A toothed track turns the brush rollers of a pool robot, and this piece joins track to roller: 32,000 a year. Measure outward from the track's middle. The track is 24 mm wide with an 11 mm pitch, 3 mm teeth, a 3 mm band and 5 mm treads; a 14-tooth pulley drives it at 80 rpm. The roller rolls on a 43 mm radius, at 15 m/min or more, and the treads must clear the floor. Its tube, 56 mm outside, ends at -15.5, with a 50.5 mm bore 21 mm deep and a notch 6 x 8 mm. A brush mat ends at -24. The axle is a fixed 12 mm bar, and a fixed panel stands at +15. A frame cradle of 69.2 mm bore lies from -22.2 to -19. A separate outer flange brings three 2.9 mm screws on a 33 mm circle, seated at +4.5. Expect 5.1 N m and 330 N across the axle, under pool water.

Eighteen teeth turn the roller at 62 rpm, 16.8 m/min, and keep the treads 5 mm off the floor. Twenty would only just make the speed and leave 1.5 mm.

Acetal gives clean teeth and its own bearing. The bore is 44 mm long, but its draft leaves it 12.3 mm only at a waist at -12.5 and opens it to 12.9 mm at the outer end. So it bears near the waist first: once 0.05 mm is worn off there, 330 N lies on 9.5 mm, which is 2.9 MPa on the axle. Acetal bears that at 62 rpm, but the play grows as the bore beds in. The hub ends at +14.7, 0.3 mm from the panel, which keeps the pulley in its tube.

A 20 mm spigot presses into the tube and a key in the notch takes the torque: 5.1 N m at 26.5 mm radius is 192 N, about 16 MPa on the key's flank.

On the inner side a 68 mm collar stands higher than the track's band and guides it. It reaches back to -23 over the tube's end and lies in the cradle. The outer side stays open so that the piece moulds along its axis and the track can slide on; three screw posts wait there for the flange.

The part in CadQuery (millimetres):

```python
"""Roller pulley. A key in the tube's notch carries the torque; the fixed panel keeps the pulley in the tube."""

import math
import cadquery as cq

DRAFT = 0.6
FENDER_Y = 202
AXLE_D = 12
RUN = 0.3  # play of a moulded bore on its pin
TUBE_D = 56
KEY_W = 6
KEY_L = 8
TUBE_SEAT = 50.5
FLANGE_SCREWS = 3
FLANGE_SCREW_R = 16.5
FLANGE_WELL = 8
MAT_Y = 6
MAT_L = 157
COLLAR_R = 34
TRACK_Y = 187
TRACK_W = 24
BAND = 3
TOOTH = 3
PITCH = 11
RIM = TRACK_W / 2 + 0.5  # wheels have z = 0 in the middle of the track
WEB = 3
HUB_OUT = FENDER_Y - 0.3 - TRACK_Y
ROLLER_TEETH = 18


def tan(degrees):
    return math.tan(math.radians(degrees))


def polar(r, degrees):
    return r * math.cos(math.radians(degrees)), r * math.sin(math.radians(degrees))


def peg(d, z0, z1, draft, at=(0, 0)):
    """A round pin or hole from z0 to z1, narrowing on the way by its draft."""
    length = abs(z1 - z0)
    cone = cq.Solid.makeCone(d / 2, d / 2 - length * tan(draft), length, cq.Vector(*at, z0), cq.Vector(0, 0, z1 - z0))
    return cq.Workplane(obj=cone)


def rib(x0, x1, w, z0, z1):
    """A bar along x from z0 to z1, narrowing on the way by the draft."""
    inset = abs(z1 - z0) * tan(DRAFT)
    return (
        cq.Workplane("XY", origin=((x0 + x1) / 2, 0, z0))
        .rect(x1 - x0, w)
        .workplane(offset=z1 - z0)
        .rect(x1 - x0 - 2 * inset, w - 2 * inset)
        .loft(ruled=True)
    )


def pitch_radius(teeth):
    return teeth * PITCH / (2 * math.pi)


def gap_section(r, grow=0):
    """The corners of a tooth gap, with its sides moved outward by grow."""
    x0, x1, w0, w1 = r - TOOTH - 0.3, r + 1, 1.75, 3.4
    slope = (w1 - w0) / (x1 - x0)
    side = grow * math.hypot(1, slope)
    w0, w1 = w0 + side - grow * slope, w1 + side + grow * slope
    return [(x0 - grow, -w0), (x1 + grow, -w1), (x1 + grow, w1), (x0 - grow, w0)]


def toothed_rim(teeth, bore):
    """A rim for the track, with a gap on +x."""
    r = pitch_radius(teeth) - BAND / 2
    gap = (
        cq.Workplane("XY", origin=(0, 0, -RIM))
        .polyline(gap_section(r)).close()
        .workplane(offset=2 * RIM)
        .polyline(gap_section(r, 2 * RIM * tan(DRAFT))).close()
        .loft(ruled=True)
    )
    rim = peg(2 * r, -RIM, RIM, DRAFT).cut(peg(bore, -RIM, RIM, -DRAFT))
    for k in range(teeth):
        rim = rim.cut(gap.rotate((0, 0, 0), (0, 0, 1), 360 * k / teeth))
    return rim


ROLLER_BORE = 2 * pitch_radius(ROLLER_TEETH) - BAND - 2 * TOOTH - 5
SPIGOT_D = TUBE_SEAT + 0.08
ROLLER_HUB_R = AXLE_D / 2 + 3


def flange_spots():
    return [polar(FLANGE_SCREW_R, 360 * k / FLANGE_SCREWS) for k in range(FLANGE_SCREWS)]


back, spigot, collar = -RIM - WEB, 20, MAT_Y + MAT_L + 1 - TRACK_Y

# web with the collar, the spigot and the inner hub
pulley = (
    cq.Workplane("XZ")
    .polyline([
        (0, -RIM), (COLLAR_R, -RIM), (COLLAR_R - 0.2, collar), (COLLAR_R - 2.6, collar), (COLLAR_R - 2.8, back), (SPIGOT_D / 2, back),
        (SPIGOT_D / 2, back - 2.8), (SPIGOT_D / 2 - 0.17, back - spigot + 1), (SPIGOT_D / 2 - 0.8, back - spigot),
        (SPIGOT_D / 2 - 2.3, back - spigot), (SPIGOT_D / 2 - 2.6, back), (ROLLER_HUB_R, back), (ROLLER_HUB_R - 0.2, back - 14), (0, back - 14),
    ])
    .close()
    .revolve(360, (0, 0, 0), (0, 1, 0))
)
pulley = pulley.union(toothed_rim(ROLLER_TEETH, ROLLER_BORE)).union(peg(2 * ROLLER_HUB_R, -RIM, HUB_OUT, DRAFT))

# spokes
spoke = rib(ROLLER_HUB_R - 1, ROLLER_BORE / 2 + 1, 1.8, -RIM, RIM - 7)
for k in range(6):
    pulley = pulley.union(spoke.rotate((0, 0, 0), (0, 0, 1), 360 * (k + 0.5) / 6))

# key for the tube's notch
pulley = pulley.union(rib(SPIGOT_D / 2 - 1, TUBE_D / 2 - 0.3, KEY_W - 0.2, back, back - (KEY_L - KEY_W / 2)))

# flange screw bosses and their holes
for at in flange_spots():
    pulley = pulley.union(peg(6.3, -RIM, RIM - FLANGE_WELL, DRAFT, at))
for at in flange_spots():
    pulley = pulley.cut(peg(2.4, RIM - FLANGE_WELL, -4.5, DRAFT, at)).cut(peg(3.2, back, -6.5, 1, at))

# axle bore, drafted both ways, with a lead-in
for end in (back - 14, HUB_OUT):
    pulley = pulley.cut(peg(AXLE_D + RUN, -RIM, end, -DRAFT))
pulley = pulley.cut(peg(AXLE_D + 1.5, back - 14, back - 13.4, 45))

result = pulley
```
